- Carries a servo motor's rotor and drives the machine. z = 0 is the mounting face, plus toward the tip.
- Output: 35 mm (+0.01/0) from z = 79 to 3, key 10 x 8 x 60, M12 thread 25 deep.
- Oil seal for 45 mm, z = 1 to -7.
- Front bearing 45 x 85 x 19, z = -12 to -31, circlip in front. Rear bearing 30 x 62 x 16, z = -118 to -134, circlip behind.
- Rotor core: 40 mm bore, 30 long, middle at z = -81, key 12 x 8 x 25. It goes on from the rear.
- Encoder: 9 mm taper bore, 1 : 10, mouth at z = -149, 10 deep; M4 centre screw.
- Loads: 1470 N across and 490 N inward at the tip; 45.1 N m; 3000 rpm.
- The rotor's gap is 0.6 mm.
- 10,000 a year.

Everything mounts on steps that fall away from a 53 mm collar behind the front bearing. That bearing is pressed on over the seal's track, which has the same diameter as its seat. The core stops against a 46 mm waist, passing the 36 mm neck and the 30 mm bearing seat first.

The bending moment at the 35 mm shoulder is 1470 x 76 mm = 112 N m, or 27 MPa; peak torque adds 5 MPa of shear. C45 is ample, and its surface hardens under the seal's lip. A 0.8 mm radius eases the shoulder.

Stiffness is no problem either. Even if the whole 104.5 mm span were 36 mm thick, it would bow about 6 µm, against the 0.6 mm gap.

The shaft is turned from bar from both ends, then milled for the keys. The seats and the taper are ground between the same centres, so that rotor and encoder run true to the bearings.

CAD program (FreeCAD, mm):

```python
"""Shaft."""

import math
import FreeCAD as App
import Part
from FreeCAD import Vector

TAP_DRILL = {3: 2.5, 4: 3.3, 5: 4.2, 10: 8.5, 12: 10.2}
PITCH = {3: 0.5, 4: 0.7, 5: 0.8, 10: 1.5, 12: 1.75}
DRILL_POINT = 140
FRAME_FRONT, FRAME_L = -20, 117
FRAME_REAR = FRAME_FRONT - FRAME_L
CAP_PAD_T = 8
CAP_SEAT = FRAME_REAR - CAP_PAD_T
STACK_FRONT, LAMINATIONS, LAMINATION_T = -51, 120, 0.5
STACK_L = LAMINATIONS * LAMINATION_T
STACK_MID = STACK_FRONT - STACK_L / 2
FRONT_BEARING, FRONT_BEARING_Z = (45, 85, 19), -31  # 6209, fixed
REAR_BEARING, REAR_BEARING_Z = (30, 62, 16), -134  # 6206, sliding in an O-ring that keeps it from creeping
FRONT_CLIP, REAR_CLIP = (42.5, 1.75, 4.7, 6.7), (28.6, 1.5, 3.5, 5)  # DIN 471: groove, thickness, width, lug
SHAFT_D, SHAFT_TIP, SHAFT_SHOULDER = 35, 79, 3
TIP_THREAD, TIP_THREAD_L, TIP_DRILL_L, TIP_CENTRE_D, END_CENTRE_D = 12, 25, 30, 14, 5.5  # DIN 332 form D
KEY_W = 10
KEY_H = 8
KEY_L = 60
KEYWAY_DEPTH = 5
KEYWAY_R = 0.5
BEARING_GRIP, CORE_GRIP = 0.01, 0.04  # k5 and s6
COLLAR_D, COLLAR_L, WAIST_D, CORE_SEAT_D, NECK_D = 53, 5, 46, 40, 36
TAIL_D, STUB_D, STUB_L = 21, 12, 2
TAPER_D, TAPER, TAPER_L, TAPER_SPARE = 9, 1 / 10, 10, 1  # the encoder's 9 mm taper, 1 : 10, and how far it runs on past the hub
CORE_WEB = 30
CORE_KEY = (12, 8, 25)
HUB_SEAT = 4
HUB_TOP = 22
HUB_SCREW_L = 16
SHAFT_END = CAP_SEAT - HUB_SEAT - TAPER_L


def section(points):
    """Half a turned section: (radius, z); a third number rounds that square corner."""
    places = [Vector(p[0], 0, p[1]) for p in points]
    corners = []
    for i, (point, corner) in enumerate(zip(points, places)):
        if len(point) > 2:
            radius = point[2]
            back = (places[i - 1] - corner).normalize() * radius
            ahead = (places[(i + 1) % len(places)] - corner).normalize() * radius
            corners.append([corner + back, corner + (back + ahead) * (1 - math.sqrt(0.5)), corner + ahead])
        else:
            corners.append([corner])
    edges = []
    for a, b in zip(corners, corners[1:] + corners[:1]):
        if len(a) == 3:
            edges.append(Part.Arc(*a).toShape())
        edges.append(Part.LineSegment(a[-1], b[0]).toShape())
    return Part.Face(Part.Wire(edges))


def drilled(d, depth, thread=0, thread_depth=0):
    """A blind hole from z = 0 downward, with the drill's point and its thread at the major diameter."""
    point = d / 2 / math.tan(math.radians(DRILL_POINT / 2))
    mouth = [(thread / 2, 0), (thread / 2, -thread_depth), (d / 2, -thread_depth)] if thread else [(d / 2, 0)]
    profile = section([(0, 0), *mouth, (d / 2, -depth), (0, -depth - point)])
    return profile.revolve(Vector(0, 0, 0), Vector(0, 0, 1), 360)


def hole_depths(thread, engaged):
    """Depths of thread and drill for a screw that goes in so far."""
    return round(engaged + 1.6 * PITCH[thread], 1), round(engaged + 3.2 * PITCH[thread], 1)


def tapped(thread, engaged):
    thread_depth, depth = hole_depths(thread, engaged)
    return drilled(TAP_DRILL[thread], depth, thread, thread_depth)


FRONT_SHOULDER = FRONT_BEARING_Z + FRONT_BEARING[2]


def shaft_front():
    """From the tip to the collar."""
    end, seat, groove = SHAFT_D / 2, (FRONT_BEARING[0] + BEARING_GRIP) / 2, FRONT_CLIP[0] / 2
    return [(end - 1, SHAFT_TIP), (end, SHAFT_TIP - 1), (end, SHAFT_SHOULDER, 0.8), (seat - 1, SHAFT_SHOULDER), (seat, SHAFT_SHOULDER - 2),
            (seat, FRONT_SHOULDER + FRONT_CLIP[1] + 0.1), (groove, FRONT_SHOULDER + FRONT_CLIP[1] + 0.1), (groove, FRONT_SHOULDER), (seat, FRONT_SHOULDER),
            (seat, FRONT_BEARING_Z, 0.8), (COLLAR_D / 2 - 0.5, FRONT_BEARING_Z), (COLLAR_D / 2, FRONT_BEARING_Z - 0.5)]


def taper(height):
    """Radius and z of the encoder's taper, so far from the hub's mouth."""
    return (TAPER_D - TAPER * height) / 2, CAP_SEAT - HUB_SEAT - height


def shaft_rear():
    """From the encoder's end to the collar."""
    stub, tail, seat, groove, core = STUB_D / 2, TAIL_D / 2, (REAR_BEARING[0] + BEARING_GRIP) / 2, REAR_CLIP[0] / 2, (CORE_SEAT_D + CORE_GRIP) / 2
    small, large = taper(TAPER_L - 0.5), taper(-TAPER_SPARE)
    hub, seat_end, seat_front, collar = large[1] + STUB_L, REAR_BEARING_Z - 4.5, REAR_BEARING_Z + REAR_BEARING[2], FRONT_BEARING_Z - COLLAR_L
    core_rear, core_front = STACK_MID - CORE_WEB / 2, STACK_MID + CORE_WEB / 2
    return [(small[0] - 0.5, SHAFT_END), small, large, (stub, large[1]), (stub, hub, 0.8),
            (tail - 0.5, hub), (tail, hub + 0.5), (tail, seat_end, 0.8), (seat - 0.5, seat_end), (seat, seat_end + 0.8),
            (seat, REAR_BEARING_Z - REAR_CLIP[1] - 0.1), (groove, REAR_BEARING_Z - REAR_CLIP[1] - 0.1), (groove, REAR_BEARING_Z), (seat, REAR_BEARING_Z),
            (seat, seat_front, 0.8), (NECK_D / 2 - 0.5, seat_front), (NECK_D / 2, seat_front + 0.5), (NECK_D / 2, core_rear - 1.5, 0.8), (core - 0.5, core_rear - 1.5), (core, core_rear),
            (core, core_front, 0.8), (WAIST_D / 2 - 0.5, core_front), (WAIST_D / 2, core_front + 0.5), (WAIST_D / 2, collar, 0.8), (COLLAR_D / 2 - 0.5, collar), (COLLAR_D / 2, collar + 0.5)]


HUB_ENGAGED = HUB_SCREW_L - (HUB_TOP - HUB_SEAT - TAPER_L)


def keyway(length, width):
    """A slot along z with its floor at y = 0, open toward -y."""
    r, half = width / 2, (length - width) / 2
    slot = Part.Wire([
        Part.LineSegment(Vector(r, 0, -half), Vector(r, 0, half)).toShape(),
        Part.Arc(Vector(r, 0, half), Vector(0, 0, half + r), Vector(-r, 0, half)).toShape(),
        Part.LineSegment(Vector(-r, 0, half), Vector(-r, 0, -half)).toShape(),
        Part.Arc(Vector(-r, 0, -half), Vector(0, 0, -half - r), Vector(r, 0, -half)).toShape(),
    ])
    cutter = Part.Face(slot).extrude(Vector(0, -KEY_H, 0))
    floor_edges = [e for e in cutter.Edges if all(abs(v.Y) < 1e-6 for v in e.Vertexes)]
    return cutter.makeFillet(KEYWAY_R, floor_edges)


profile = section([(0, SHAFT_TIP), *shaft_front(), *shaft_rear()[::-1], (0, SHAFT_END)])
shaft = profile.revolve(Vector(0, 0, 0), Vector(0, 0, 1), 360)

tip = Vector(0, 0, SHAFT_TIP)
shaft = shaft.cut(drilled(TAP_DRILL[TIP_THREAD], TIP_DRILL_L, TIP_THREAD, TIP_THREAD_L).translated(tip))
shaft = shaft.cut(Part.makeCone(TIP_CENTRE_D / 2, 0, TIP_CENTRE_D / 2 * math.sqrt(3), tip, Vector(0, 0, -1)))

end = Vector(0, 0, SHAFT_END)
shaft = shaft.cut(tapped(4, HUB_ENGAGED).rotated(Vector(0, 0, 0), Vector(1, 0, 0), 180).translated(end))
shaft = shaft.cut(Part.makeCone(END_CENTRE_D / 2, 0, END_CENTRE_D / 2 * math.sqrt(3), end))

for d, z, length, width in ((SHAFT_D, SHAFT_TIP, 2 * KEY_L, KEY_W), (CORE_SEAT_D, STACK_MID, CORE_KEY[2], CORE_KEY[0])):
    shaft = shaft.cut(keyway(length, width).translated(Vector(0, KEYWAY_DEPTH - d / 2, z)))

result = shaft
Part.show(result)
```
